Four of these hold the plastic end caps on a steel carriage body, so we use 200,000 a year. On the same axis each must also take an M3 x 6 button screw that holds a 1 mm cover plate. That screw comes out for service, at 0.6 Nm, and the cap must stay tight meanwhile.

Measured outward from the steel face: the cap's hole is 5.6 across, and six moulded crush ribs round it crest at 8.95. They need flattening by about 0.3. The recess for the head is 7.5 wide, and the plate lies on the cap's front at 12.7. In the steel there is an M4 thread 9 deep, with a 4.2 bore over the first 1.2.

The plastic creeps under lasting load, so the screw's preload mustn't pass through it. Tightening is at 1.8 Nm.

To keep the preload out of the plastic, the screw has a shoulder, 5.3 across and 8.65 long, that seats on the steel. The 7 mm collar then stops 0.3 below the ribs' crests and flattens them by just that.

A 5 mm hexagon rises 4 above the collar's underside and ends 0.05 below the cap's front, so the plate lies on the cap and not on the screw. The head is drilled and tapped M3, 6.7 deep; the plate screw needs 5. The hexagon leaves 1 mm of steel beside that thread. The cap's screw takes three times the plate screw's torque, but that alone won't keep it in place: little more than its 1 mm neck is stretched, by a few microns, and settling can use that up. So it goes in with a strong thread locker and the plate screw with a weak one, and the cap's screw stays put during service.

A short neck under the shoulder gives the M4 thread its run-out, inside the 4.2 bore.

Cold heading suits this stepped, round shape and the quantity. C10C heads well; the thread is rolled and the screw zinc plated.

The part in build123d (millimetres):

```python
"""End screw. Z = 0 is the collar's underside, 8.65 outward from the steel face; +Z points outward."""

import math
from build123d import *

POINT_ANGLE, MOUTH = 140, 0.3  # drill points and lead-in chamfers
END_T = 12.7
NOTCH_DEEP = 4
PLAY = 0.2
HEX_AF, COLLAR_D, COLLAR_T = 5, 7, 0.7
HEAD_SUNK = 0.05  # under the end piece's front
SHOULDER_D = 5.3
SHOULDER_L = END_T - NOTCH_DEEP - HEAD_SUNK
SCREW_D = 4
SCREW_L = 15
SCREW_PITCH = 0.7
NECK_D = SCREW_D - 0.65 * SCREW_PITCH
NECK_L = 1
BUTTON_D = 3
BUTTON_CORE = 2.5
BUTTON_THREAD = 6.7
BUTTON_DEPTH = 8
DOWN = (Align.CENTER, Align.CENTER, Align.MAX)


def drilled(d, depth):
    """A blind hole with its drill point, from z = 0 down."""
    with BuildPart() as hole:
        Cylinder(d / 2, depth, align=DOWN)
        with Locations((0, 0, -depth)):
            Cone(0, d / 2, d / 2 / math.tan(math.radians(POINT_ANGLE / 2)), align=DOWN)
    return hole.part


def screw_profile(shank=SCREW_D):
    """(r, z) of the end screw from its collar down to its tip."""
    return [(COLLAR_D / 2, COLLAR_T), (COLLAR_D / 2, 0), (SHOULDER_D / 2, 0), (SHOULDER_D / 2, -SHOULDER_L), (NECK_D / 2, -SHOULDER_L),
            (NECK_D / 2, PLAY - SHOULDER_L - NECK_L), (shank / 2, -SHOULDER_L - NECK_L), (shank / 2, MOUTH - SCREW_L),
            (shank / 2 - MOUTH, -SCREW_L), (0, -SCREW_L)]


with BuildPart() as screw:
    with BuildSketch(Plane.XZ):
        Polygon((0, COLLAR_T), *screw_profile(), align=None)
    revolve(axis=Axis.Z)
    with BuildSketch():
        RegularPolygon(HEX_AF / 2, 6, major_radius=False)
    extrude(amount=NOTCH_DEEP)
    with Locations((0, 0, NOTCH_DEEP)):
        Hole(BUTTON_D / 2, BUTTON_THREAD)
        add(drilled(BUTTON_CORE, BUTTON_DEPTH), mode=Mode.SUBTRACT)

result = screw.part
```
